- Job: carry both gear motors of a 31 g robot as a pair of splayed legs.
- Datum: centre of the body's underside, below the middle of this part.
- Body: two PVC walls, 1 mm thick and 24 mm over their outsides, with tops 10.6 mm up. The part is bonded there.
- Fore and aft there are 8 mm between the nose and an upright circuit board, which must not lean forward.
- A lid's skirts hang over the walls, 12 mm up.
- Leads loop up to 11.5 mm near the centre.
- Motors: 24 mm long, flats 7 mm apart, one flat taped to this part's outer face. The axes slope 30° from upright, down and outward. Each upper end's centre is 21.1 mm out and 9 mm up.
- A cross tie meets the legs' inner faces at the underside.
- Load: 2 N inward, 17.6 mm below the underside, with no lasting bend.
- 300 a year; the workshop has no moulds.

One strip bent into both legs keeps the two motors at matching angles and leaves a single piece to line up on the body. It is PVC, so solvent cement joins it to the walls. It is die-cut and bent hot, which needs only a cutter and a simple former.

The strip is 8 mm wide and fills the space from nose to board, so it also stops the board from leaning. At 1 mm thick, its shoulders stay 0.4 mm under the lid's skirts.

With the tie holding the leg, 2 N × 17.6 mm = 35 N mm. The section modulus is 8 × 1² / 6 = 1.33 mm³, so the stress is 26 MPa, about half of PVC's yield.

The middle arches up by 1.4 mm to clear the leads. Flat shoulders on both sides of each wall give the cement a seat. The legs turn down with a 1.5 mm inside radius and run 28 mm from the corner, backing all but the last millimetre of each motor.

The model, in CadQuery:

```python
"""Motor strap. The origin is the middle of the arch's top face, 13 mm above the brief's datum; z is up."""

import math
import cadquery as cq

STRIP_T, STRIP_W, BEND_R = 1, 8, 1.5
SHOULDER_X = 15.6  # where shoulder and leg would meet
LEG_TILT, LEG_L = 30, 28  # from upright
ARCH_ANGLE, ARCH_R, ARCH_FOOT_R, ARCH_FLAT = 15, 28, 4, 1.2


def sin(degrees):
    return math.sin(math.radians(degrees))


def cos(degrees):
    return math.cos(math.radians(degrees))


def tan(degrees):
    return sin(degrees) / cos(degrees)


LEG_BEND = 90 - LEG_TILT
SETBACK = (BEND_R + STRIP_T) * tan(LEG_BEND / 2)
ARCH_HALF = (ARCH_R + STRIP_T + ARCH_FOOT_R) * sin(ARCH_ANGLE) + ARCH_FLAT * cos(ARCH_ANGLE) + ARCH_FLAT / 2
STRAP_RUN = [(ARCH_FLAT / 2, -ARCH_ANGLE, ARCH_R), (ARCH_FLAT, ARCH_ANGLE, ARCH_FOOT_R),
             (SHOULDER_X - SETBACK - ARCH_HALF, -LEG_BEND, BEND_R), (LEG_L - SETBACK, 0, 0)]


def rim(depth):
    """Points along one face of the strip: its start, then each flat's end and each bend's middle and end."""
    x, z, way = 0, -depth, 0
    points = [(x, z)]
    for flat, angle, radius in STRAP_RUN:
        x, z = x + flat * cos(way), z + flat * sin(way)
        points.append((x, z))
        if angle:
            chord = 2 * (radius + (depth if angle > 0 else STRIP_T - depth)) * sin(abs(angle) / 4)
            for turn in (angle / 4, angle * 3 / 4):
                x, z = x + chord * cos(way + turn), z + chord * sin(way + turn)
                points.append((x, z))
            way += angle
    return points


profile = cq.Workplane("XZ").moveTo(0, -STRIP_T)
for path in (rim(0), rim(STRIP_T)[::-1]):
    profile = profile.lineTo(*path[0]).lineTo(*path[1])
    for i in range(2, len(path), 3):
        profile = profile.threePointArc(path[i], path[i + 1]).lineTo(*path[i + 2])

result = profile.close().extrude(STRIP_W / 2, both=True).mirror("YZ", union=True)
```
